Four finger carriers stand side by side on a hand orthosis and can swing apart. A spring in each of the three gaps brings them back to the middle. One shape should serve all three gaps. Datum: midway between two carriers; x to the fingertips, y across the gap.

- The carriers' flanks are about 12, 15 and 16 mm apart. Each has a glue pocket at x = 0, 2.3 mm along x and 1.9 mm high.
- About 9 mm ahead of the pockets the carriers widen. They are relieved there for a spring up to 2.7 mm high.
- Three of the carriers swing, by up to 8°, on a pin 4.6 mm behind the pocket. The wearer's weak fingers must be able to move it.
- At the fitting, an outer carrier is also rolled by up to 50° about a line along its finger, and stays so.
- 60 a year, worn against sweat.

The permanent roll decides the shape. A twist of 50° has to be spread over a lot of material. Eight legs run along the fingers, where the roll twists them instead of bending them, and together they are about 120 mm long. Each is 0.9 mm wide and 0.8 mm high, at a pitch of 1.5 mm. The whole meander is 22 mm long and 11.4 mm wide, so it fits the narrowest gap.

Stiff tabs of 2 by 1.6 mm reach 9.5 mm to each side. They enter the pockets by about 3.5 mm in the narrowest gap and 1.5 mm in the widest, so one shape serves all three.

It is sintered flat in PA12, with the legs within the layers. I estimate 21 MPa at the ends of roll and swing, which is still to be tested.

CAD program (FreeCAD, mm):

```python
"""Meander spring."""

import math
import FreeCAD as App
import Part
from FreeCAD import Vector

MEANDER_LEG, MEANDER_PITCH, MEANDER_H, MEANDER_TURNS = 0.9, 1.5, 0.8, (8.5, -4, 15.5, -4, 15.5, -4, 8.5)  # long, thin legs twist with the carriers' roll
MEANDER_REACH = 9.5
MEANDER_TAB = (2, 1.6)


def polar(radius, angle):
    """A point at an angle from the upright."""
    return Vector(radius * math.sin(math.radians(angle)), radius * math.cos(math.radians(angle)), 0)


def block(x, y, z):
    """A box between two values of x, y and z."""
    return Part.makeBox(abs(x[1] - x[0]), abs(y[1] - y[0]), abs(z[1] - z[0]), Vector(min(x), min(y), min(z)))


def about(size):
    return (-size / 2, size / 2)


def sector(inner, outer, start, end):
    """Part of a ring, between two angles from the upright."""
    middle = (start + end) / 2
    return Part.Face(Part.Wire([
        Part.Arc(polar(outer, start), polar(outer, middle), polar(outer, end)).toShape(),
        Part.makeLine(polar(outer, end), polar(inner, end)),
        Part.Arc(polar(inner, end), polar(inner, middle), polar(inner, start)).toShape(),
        Part.makeLine(polar(inner, start), polar(outer, start)),
    ]))


legs = [(k - len(MEANDER_TURNS) / 2) * MEANDER_PITCH for k in range(len(MEANDER_TURNS) + 1)]
ends = [0, *MEANDER_TURNS, 0]
solids = []
for k, y in enumerate(legs):
    solids.append(block((ends[k], ends[k + 1]), (y - MEANDER_LEG / 2, y + MEANDER_LEG / 2), about(MEANDER_H)))
for k, x in enumerate(MEANDER_TURNS):
    turn = sector((MEANDER_PITCH - MEANDER_LEG) / 2, (MEANDER_PITCH + MEANDER_LEG) / 2, 0, 180).extrude(Vector(0, 0, MEANDER_H))
    turn.Placement = App.Placement(
        Vector(x, legs[k] + MEANDER_PITCH / 2, -MEANDER_H / 2),
        App.Rotation(Vector(0, 0, 1), 180 * (k % 2)),
    )
    solids.append(turn)
for s in (-1, 1):
    solids.append(block(about(MEANDER_TAB[0]), (s * (legs[-1] - MEANDER_LEG / 2), s * MEANDER_REACH), about(MEANDER_TAB[1])))

result = solids[0].multiFuse(solids[1:]).removeSplitter()
Part.show(result)
```
